We need the cover of a 75 mm quadcopter, which also carries its camera. Datum: centre of the frame plate's top face, nose +y.

- Plate: nose end at y = 23.4, 8.4 mm wide; two tail horns with flat ends at y = -18.8, inner edges at x = ±6.3. A tray lies below z = -1.5.
- Boards: sockets reach z = 10.8 on the right and 11.2 on the left, around x = ±9, y = 4. Screws at (±10, ±10) reach z = 12.5.
- Rotors: 49.8 mm discs at (±26.5, ±26.5), above z = 12.3.
- Camera: lens axis from (0, 0.65, 19.3), at the front of its board, 25 degrees upward. Its 7 mm barrel is free from 3.5 to 6.2 mm ahead of the board, which is 1 mm thick with its lower edge 6 mm below the axis. A second board of the same size stands 3.1 mm behind it, joined by pins; both reach from x = -6.6 to 8.1. It must come out by hand.
- End caps start at y = 26.5 and y = -24.5. Hollows: 8.8 mm wide, 1.7 deep, tops at z = 4.3 (nose) and 3.1 (tail), 0.9 mm corners at 45 degrees. Each has a window 4.6 mm wide up to z = 2.3, taken by latches below z = 0.3.

Loads: 30 N down on the camera, 10 N upward pull. 5,000 a year.

Everything here is held by shape, with no screws, so one polycarbonate moulding does the work. Two legs in the nose stand on the plate and stop on its end; two heels hook round the tail horns. Each end has 0.1 mm of play. A tongue at either end reaches into its cap, which holds the cover down.

The 1.5 mm roof lies at z = 13.8, thins to 1.05 mm in its dished sides, turns up to 15.6 at its side tips and slopes down at the nose, under the rotor discs. Its plan narrows ahead of and behind the middle, so the board screws stand beside it.

The lens barrel snaps into a split cradle: a 6.8 mm seat behind a 6.4 mm mouth, which springs open for the 7 mm barrel. Notched ledges hold the board's lower edge and keep the picture level. Under 30 N the roof sinks until two ribs, 0.5 mm above the sockets, come to rest on them; this is to be tested.

Behind the cradle the mould halves meet on faces that lean 3 degrees, so they shut without scraping.

The part in CadQuery (millimetres):

```python
"""Canopy."""

import cadquery as cq
from math import cos, radians, sin, sqrt, tan

PLATE_T = 1.5
PLATE_NOSE = [(4.2, 21.2, 1.5), (4.2, 23.4, 1)]
HORN_X, HORN_Y = 6.3, -18.8  # the two horns of the tail: their inner edge and their flat end
DAMPER_H = 2
SPACER_H = 3.5
ESC_T = 1.6
FC_T = 1.2
ESC_Z = DAMPER_H
ESC_TOP = ESC_Z + ESC_T
FC_Z = ESC_TOP + SPACER_H
FC_TOP = FC_Z + FC_T
SH_H = 2.9
USB_H = 2.5
DRAFT, ROOT_R, RIM_R = 0.7, 0.4, 0.25  # degrees; radii of inside corners and of the roof's rim
SHUT_OFF = 3  # degrees; the lean of the edges of fin, skirts and jaws along which the mould's halves shut on each other
ROOF_Z, ROOF_T = 13.8, 1.5
NOSE_Y, TAIL_Y = 26.3, -24.3  # where canopy and tray end; the caps begin SEAM further on
SEAM = 0.2
ROOF_LINE = [(NOSE_Y + 4, 4.8), (12, ROOF_Z, 9), (-12.5, ROOF_Z, 7), (-21, 8.6, 3), (TAIL_Y - 1, 1.6)]
WING_X, WING_STEP_X, WING_STEP_Y, WING_STEP, LIP_Z = 14.5, 7.9, 5.8, 0.45, 15.6
CANOPY_PLAN = [(1.65, TAIL_Y), (1.85, -20.6, 12), (3.4, -16, 15), (6.5, -11.2, 12), (WING_X, -2.8, 0.8), (WING_X, 2.8, 0.8), (3.55, 13.8, 8),
               (3.55, 21.6, 2.5), (7.6, 23.6, 0.5), (5.75, NOSE_Y)]
END_PLAY = 0.1  # between each end of the plate and the canopy's stop
SKIRT_Y, SKIRT_T, SKIRT_Z = 23.6, 1.2, -1.2  # skirts and heels stay clear of the tray: the canopy stands on the plate
LEG_X, LEG_Y = 2.4, 21.8  # two ribs in the nose stand on the plate and stop on its end
HEEL_X, HEEL_Y = 7.9, (-21, -17.6)  # two heels hook round the plate's horns
FIN_Y, CHANNEL_Y, CHANNEL_W = -16.8, -18.3, 1.4
FOOT_W, FOOT_H, FOOT_T = 11.7, 3, 1.3
TAILPLANE = [(11.95, -22.5, 0.3), (11.95, -19.2), (11.2, -18.3), (4, -16.5)]
LEDGE_X, LEDGE_Y, LEDGE_NOTCH = -5.1, (0.6, 2.7), 0.5  # the camera board's lower corners stand in notched ledges, and keep the horizon level
WINDOW_X, WINDOW_FRONT, WINDOW_BACK = (-6.7, 8.3), 5.7, -8.8
WINDOW = [(WINDOW_X[0], WINDOW_BACK, 0.6), (5.6, WINDOW_BACK), (WINDOW_X[1], -6, 2), (WINDOW_X[1], LEDGE_Y[0], 0.4), (-WINDOW_X[0], LEDGE_Y[0]), (-WINDOW_X[0], WINDOW_FRONT),
          (WINDOW_X[0], WINDOW_FRONT), (WINDOW_X[0], LEDGE_Y[1], 0.4), (LEDGE_X, LEDGE_Y[1]), (LEDGE_X, LEDGE_Y[0]), (WINDOW_X[0], LEDGE_Y[0], 0.4)]
RIB_T = 1.1
BUMPER_AT, BUMPER_L, BUMPER_GAP = (8.9, 5), 3.4, 0.5  # a pressed roof comes to rest on the sockets below it
CRADLE_W, CRADLE_FROM, CRADLE_TO, CRADLE_TOP, CRADLE_KNEE = 13.4, 3.65, 5.95, 2.8, -4.2  # in the camera's axes
CRADLE_ROOT_Z = ROOF_Z - 1
CRADLE_SEAT, CRADLE_MOUTH, CRADLE_SLIT = 6.8, 6.4, 4  # the jaws are moulded closer than the barrel, and spring apart at the slit
CRADLE_THROAT = sqrt(CRADLE_SEAT ** 2 - CRADLE_MOUTH ** 2) / 2
LIP_ROOM_W, LIP_ROOM_Y, LIP_END = 7.2, 5.6, (5.05, 21)  # under their lips the jaws are open to the window, so that the mould has no undercut
CAP_DEEP = 1.7
CAP_ROOM_W = 8.8
CAP_PLAY, CAP_ROUND, CAP_LEAD_IN = 0.1, 0.25, 0.3
CAP_VEE = 0.9
NOSE_TONGUE_Z = 4.2
TAB_W, TAB_L, TAB_Z = 3.4, 3.1, (0.6, 2.1)  # the canopy's tab fills the window's upper half
TONGUE_W, TONGUE_L, TONGUE_ROOT = CAP_ROOM_W - 2 * CAP_PLAY, CAP_DEEP - CAP_ROUND, -1.4
TRAY_T = 1.5
TRAY_UNDER = -PLATE_T - TRAY_T
NECK_X = 6
CAMERA_AT, CAMERA_TILT = (0, 0.65, 19.3), 25
CAM_Z = (-6, 6.7)
CAM_T = 1
CAM_GAP = 3.1
BARREL_D = 7
CAMERA = cq.Location(CAMERA_AT, (1, 0, 0), CAMERA_TILT)


def outline(corners):
    """A sketch through corners (x, y) or (x, y, radius)."""
    points = [c[:2] for c in corners]
    sketch = cq.Sketch().polygon([*points, points[0]])
    for x, y, radius in (c for c in corners if len(c) == 3):
        sketch = sketch.vertices(cq.selectors.NearestToPointSelector((x, y, 0))).fillet(radius).reset()
    return sketch


def both_sides(half):
    return [*half, *[(-x, *rest) for x, *rest in reversed(half)]]


def both_ends(half):
    return [*[(x, -y, *rest) for x, y, *rest in reversed(half)], *half]


def level(z):
    return cq.Workplane("XY", origin=(0, 0, z))


def across(y):
    """A workplane at y whose sketch has x to the right and z up; it extrudes toward -y."""
    return cq.Workplane("XZ", origin=(0, y, 0))


def drafted(corners, neutral, bottom, top, angle=DRAFT, shut_offs=()):
    """A solid through counterclockwise corners whose sides lean inward by angle from the height neutral,
    but by SHUT_OFF from FOOT_H where they run across at one of the y in shut_offs."""

    def section(z):
        def inset(a, b):
            if a.y == b.y and a.y in shut_offs:
                return (z - FOOT_H) * tan(radians(SHUT_OFF))
            return (z - neutral) * tan(radians(angle))

        points = [cq.Vector(c[0], c[1], 0) for c in corners]
        moved = []
        for i, corner in enumerate(corners):
            before, here, after = points[i - 1], points[i], points[(i + 1) % len(points)]
            u, v = (here - before).normalized(), (after - here).normalized()
            turn = u.cross(v).z
            d, e = inset(before, here), inset(here, after)
            place = here + (v * d - u * e) * (1 / turn)
            moved.append((place.x, place.y, *[r - d if turn > 0 else r + d for r in corner[2:]]))
        return outline(moved)

    return level(bottom).placeSketch(section(bottom), section(top).moved(cq.Location((0, 0, top - bottom)))).loft(ruled=True)


def edges_at(part, *places):
    """The edges whose middles lie nearest to these places and to their mirror images across the centre plane."""
    edges = part.edges().vals()
    return list({min(edges, key=lambda e: (e.Center() - cq.Vector(side * x, y, z)).Length) for x, y, z in places for side in (1, -1)})


def under_roof(drop):
    """All that lies under the roof's top, less drop."""
    (front, _), (back, _) = ROOF_LINE[0], ROOF_LINE[-1]
    side = outline([*[(y, z - drop, *r) for y, z, *r in ROOF_LINE], (back, -10), (front, -10)])
    return cq.Workplane("YZ", origin=(-2 * WING_X, 0, 0)).placeSketch(side).extrude(4 * WING_X)


def canopy_room():
    """The open room under the roof: across the boards and into the nose, but for its two legs; the plate's end passes under them, and the latches between them."""
    (shoulder_x, shoulder_y, _), (nose_x, _) = CANOPY_PLAN[-2:]
    run = (nose_x - shoulder_x) / (NOSE_Y - shoulder_y)
    inner = lambda y: (shoulder_x + run * (y - shoulder_y) - SKIRT_T * sqrt(1 + run ** 2), y)
    wall = NOSE_Y - SKIRT_T
    nose = [inner(SKIRT_Y), inner(wall), (LEG_X + RIB_T, wall), (LEG_X + RIB_T, LEG_Y), (LEG_X, LEG_Y), (LEG_X, wall)]
    plan = both_sides([(2 * WING_X - 1, FIN_Y), (2 * WING_X - 1, SKIRT_Y), *nose])
    plate_end = cq.Workplane(origin=(0, PLATE_NOSE[-1][1] + END_PLAY - 2 * SKIRT_T, TRAY_UNDER)).box(
        2 * NECK_X, 2 * SKIRT_T, -TRAY_UNDER, centered=(True, False, False))
    latch = cq.Workplane(origin=(0, NOSE_Y, TRAY_UNDER)).box(
        2 * LEG_X - 0.2, 2 * SKIRT_T + 0.6, TAB_Z[0] - TRAY_UNDER, centered=(True, True, False))
    return (
        drafted(plan, TRAY_UNDER, TRAY_UNDER, ROOF_Z, shut_offs=(FIN_Y, SKIRT_Y))
        .intersect(under_roof(ROOF_T))
        .union(plate_end)
        .union(latch)
    )


def foot_room():
    """The hollow under the tail's foot."""
    return (
        cq.Workplane(origin=(0, CHANNEL_Y + 0.2 - 10, TRAY_UNDER))
        .box(FOOT_W - 2 * FOOT_T, 10, FOOT_H - FOOT_T - TRAY_UNDER, centered=(True, False, False))
        .edges("not <Z")
        .fillet(ROOT_R)
    )


def cradle_slot():
    """The seat of the lens barrel, with its narrower mouth and lead-in."""
    mouth = outline(both_sides([(CRADLE_MOUTH / 2, 0), (CRADLE_MOUTH / 2, CRADLE_THROAT + 0.3), (BARREL_D / 2 + 0.3, CRADLE_TOP + 0.5)]))
    return (
        across(CRADLE_TO)
        .circle(CRADLE_SEAT / 2)
        .extrude(CRADLE_TO - CRADLE_FROM)
        .union(across(CRADLE_TO).placeSketch(mouth).extrude(CRADLE_TO - CRADLE_FROM))
    )


def in_camera(y, z):
    """A point of the camera's side view in the aircraft's y and z."""
    return tuple((CAMERA * cq.Location((0, y, z))).toTuple()[0])[1:]


def leaning(y, z, way):
    """A plane across the aircraft through y and z that faces forward (way 1) or aft (-1), and upward by the shut-off's angle."""
    return cq.Plane((0, y, z), (1, 0, 0), (0, way * cos(radians(SHUT_OFF)), sin(radians(SHUT_OFF))))


def beyond(plane):
    """All that lies on the side to which the plane faces."""
    return cq.Workplane(plane).rect(4 * WING_X, 4 * WING_X).extrude(4 * WING_X)


def cradle_side():
    """Seen from the side, the jaws lean back from a nearly upright root at the front of the camera's window."""
    front, back = in_camera(CRADLE_TO, CRADLE_KNEE), in_camera(CRADLE_FROM, CRADLE_TOP)
    lean, steep, tilt = (front[1] - CRADLE_ROOT_Z) * tan(radians(DRAFT)), tan(radians(SHUT_OFF)), tan(radians(CAMERA_TILT))
    rise = (back[0] + (back[1] - CRADLE_ROOT_Z) * tilt - WINDOW_FRONT) / (tilt - steep)
    knee = (WINDOW_FRONT - rise * steep, CRADLE_ROOT_Z + rise)
    return outline([(WINDOW_FRONT, CRADLE_ROOT_Z), (front[0] + lean, CRADLE_ROOT_Z), front, in_camera(CRADLE_TO, CRADLE_TOP), back, knee])


def cradle_front():
    """Seen from the front, the jaws narrow toward their tips."""
    half = CRADLE_W / 2
    return outline(both_sides([(half, CRADLE_ROOT_Z), (half - ROOF_Z * tan(radians(SHUT_OFF)), CRADLE_ROOT_Z + ROOF_Z)]))


CRADLE_BACK = leaning(LEDGE_Y[1], ROOF_Z, -1)  # trims the jaws, so that they do not hang over the left ledge


def under_lips(up):
    """The way from the window to the jaws' lips, as far as up in the camera's axes."""
    return (
        cq.Workplane(origin=(0, LEDGE_Y[0] + LIP_ROOM_Y / 2, ROOF_Z))
        .rect(LIP_ROOM_W, LIP_ROOM_Y)
        .extrude(ROOF_Z, taper=DRAFT)
        .cut(beyond(leaning(LIP_ROOM_Y, ROOF_Z, 1)))
        .cut(beyond(cq.Plane(CAMERA * cq.Location((0, 0, up)))))
    )


def cradle():
    slit = outline(both_sides([(CRADLE_SLIT / 2, ROOF_Z + 0.7, 1.2), (CRADLE_SLIT / 2 + 0.15, ROOF_Z + 12)]))
    # the lips end where the seat begins below them
    lip_end = cq.Workplane(origin=(0, *LIP_END)).box(CRADLE_SEAT + 0.1, CRADLE_TO, CRADLE_TO, centered=(True, False, False))
    return (
        cq.Workplane("YZ", origin=(-CRADLE_W, 0, 0))
        .placeSketch(cradle_side())
        .extrude(2 * CRADLE_W)
        .intersect(across(2 * CRADLE_TO).placeSketch(cradle_front()).extrude(4 * CRADLE_TO))
        .faces(">Z")
        .edges("not |X")
        .fillet(1.1)
        .cut(beyond(CRADLE_BACK))
        .cut(cradle_slot().val().moved(CAMERA))
        .cut(under_lips(0))
        .cut(lip_end)
        .cut(across(2 * CRADLE_TO).placeSketch(slit).extrude(2 * CRADLE_TO))
    )


def wing_dish():
    """The hollow of the right wing, which turns up at its tip."""
    floor, far = ROOF_Z - WING_STEP, WING_X - WING_STEP_X
    section = outline([(WING_STEP_X - 0.4, LIP_Z + 1), (WING_STEP_X - 0.4, ROOF_Z + 0.4), (WING_STEP_X + WING_STEP, floor), (WING_X - 2, floor, 1.5), (WING_X - 1.2, LIP_Z + 1)])
    plan = outline(both_ends([(WING_STEP_X - 1, WING_STEP_Y - 1), (WING_X, WING_STEP_Y + far)]))
    return across(WING_X).placeSketch(section).extrude(2 * WING_X).intersect(level(0).placeSketch(plan).extrude(LIP_Z + 1))


def tongue(top):
    """Reaches from inside the canopy's wall into a cap, with a tab that goes on through the window; y = 0 is the seam."""
    half, vee = TONGUE_W / 2, CAP_VEE - 2 * CAP_PLAY
    section = outline(both_sides([(TAB_W / 2, TAB_Z[0]), (TAB_W / 2, top - FOOT_T, 0.3), (half, top - FOOT_T), (half, top - vee), (half - vee, top)]))
    tab = cq.Workplane(origin=(0, TONGUE_L, TAB_Z[0])).box(TAB_W, TAB_L - TONGUE_L, TAB_Z[1] - TAB_Z[0], centered=(True, False, False))
    return (
        across(TONGUE_L)
        .placeSketch(section)
        .extrude(TONGUE_L - TONGUE_ROOT)
        .union(tab)
        .faces(">Y")
        .edges("not <Z")
        .chamfer(CAP_LEAD_IN)
    )


def heel():
    """Lies behind the right horn and along its inner edge, which locates the canopy's tail."""
    inside, (back, front) = FOOT_W / 2 - FOOT_T, HEEL_Y
    plan = [(inside, TAIL_Y), (FOOT_W / 2, TAIL_Y), (FOOT_W / 2, back, ROOT_R), (HEEL_X, back, 0.5), (HEEL_X, HORN_Y - END_PLAY), (HORN_X - END_PLAY, HORN_Y - END_PLAY),
            (HORN_X - END_PLAY, front, 0.5), (inside, front)]
    return (
        level(0)
        .placeSketch(outline(plan))
        .extrude(SKIRT_Z)
        .faces("<Z")
        .edges(cq.selectors.NearestToPointSelector((HEEL_X - 0.5, HORN_Y, SKIRT_Z)))
        .chamfer(CAP_LEAD_IN)
    )


def ledge_room():
    """What the camera takes from the ledges, in its own axes: a notch for the board's lower edge, and room for its pins behind."""
    floor = CAM_Z[0] + 0.04  # the jaws press the board on it
    side = outline([(1, floor), (1, 0), (-CAM_GAP, 0), (-CAM_GAP, floor + LEDGE_NOTCH), (-CAM_T, floor + LEDGE_NOTCH), (-CAM_T, floor)])
    return cq.Workplane("YZ", origin=(WINDOW_X[0], 0, 0)).placeSketch(side).extrude(WINDOW_X[1] - WINDOW_X[0])


# roof, nose skirts and tail fin share one drafted outline
walls = drafted(both_sides(CANOPY_PLAN), FOOT_H, SKIRT_Z, LIP_Z)
canopy = (
    walls.intersect(under_roof(0))
    .edges()
    .filter(lambda e: min(e.startPoint().z, e.endPoint().z) > 0 and abs(e.Center().x) > 1)
    .fillet(RIM_R)
)
lip = (
    across(WING_STEP_Y + 1)
    .placeSketch(outline([(WING_X - 2.7, ROOF_Z - 1), (WING_X + 1, ROOF_Z - 1), (WING_X + 1, LIP_Z + 1), (WING_X - 1.4, LIP_Z + 1)]))
    .extrude(2 * (WING_STEP_Y + 1))
)
canopy = canopy.union(lip.intersect(walls)).union(lip.mirror("YZ").intersect(walls))
canopy = canopy.cut(wing_dish()).cut(wing_dish().rotate((0, 0, 0), (0, 0, 1), 180))

# tail: two ribs with a channel between, on a hollow foot with a flat tailplane
canopy = canopy.cut(cq.Workplane(origin=(0, TAIL_Y - 1, -FOOT_H)).box(FOOT_W, 1 - TAIL_Y, 2 * FOOT_H, centered=(True, False, False)))
channel = both_sides([(CHANNEL_W / 2, TAIL_Y - 1), (CHANNEL_W / 2, CHANNEL_Y)])
canopy = canopy.cut(drafted(channel, FOOT_H, FOOT_H, FOOT_H + ROOF_Z, angle=-DRAFT))
tailplane = outline(both_sides(TAILPLANE))
foot = (
    level(0)
    .placeSketch(tailplane)
    .extrude(FOOT_H)
    .union(cq.Workplane(origin=(0, TAIL_Y, 0)).box(FOOT_W, CHANNEL_Y - TAIL_Y, FOOT_H, centered=(True, False, False)))
    .intersect(cq.Workplane().box(FOOT_W, 4 * -TAIL_Y, 2 * FOOT_H))
)
canopy = canopy.union(level(0).placeSketch(tailplane).extrude(FOOT_T)).union(foot)
canopy = canopy.cut(canopy_room()).cut(foot_room())
canopy = (
    canopy.union(heel())
    .union(heel().mirror("YZ"))
    .union(tongue(NOSE_TONGUE_Z).translate((0, NOSE_Y + SEAM, 0)))
    .union(tongue(FOOT_H).rotate((0, 0, 0), (0, 0, 1), 180).translate((0, TAIL_Y - SEAM, 0)))
)
for side, socket_h in ((1, USB_H), (-1, SH_H)):
    height = ROOF_Z - ROOF_T - FC_TOP - socket_h - BUMPER_GAP
    taper = 2 * height * tan(radians(2 * DRAFT))
    canopy = canopy.union(
        cq.Workplane(origin=(side * BUMPER_AT[0], BUMPER_AT[1], ROOF_Z - ROOF_T))
        .slot2D(BUMPER_L, RIB_T, -45 * side)
        .workplane(offset=-height)
        .slot2D(BUMPER_L - taper, RIB_T - taper, -45 * side)
        .loft(ruled=True)
    )

# camera
canopy = (
    canopy.cut(level(ROOF_Z - ROOF_T).placeSketch(outline(WINDOW)).extrude(ROOF_T))
    .cut(ledge_room().val().moved(CAMERA))
    .union(cradle())
)
roots = edges_at(canopy, (0, CRADLE_TO + 2, ROOF_Z), (0, FIN_Y, ROOF_Z - 4), (FOOT_W / 2, TAILPLANE[1][1], FOOT_T))
canopy = canopy.newObject(roots).fillet(ROOT_R)

result = canopy
```
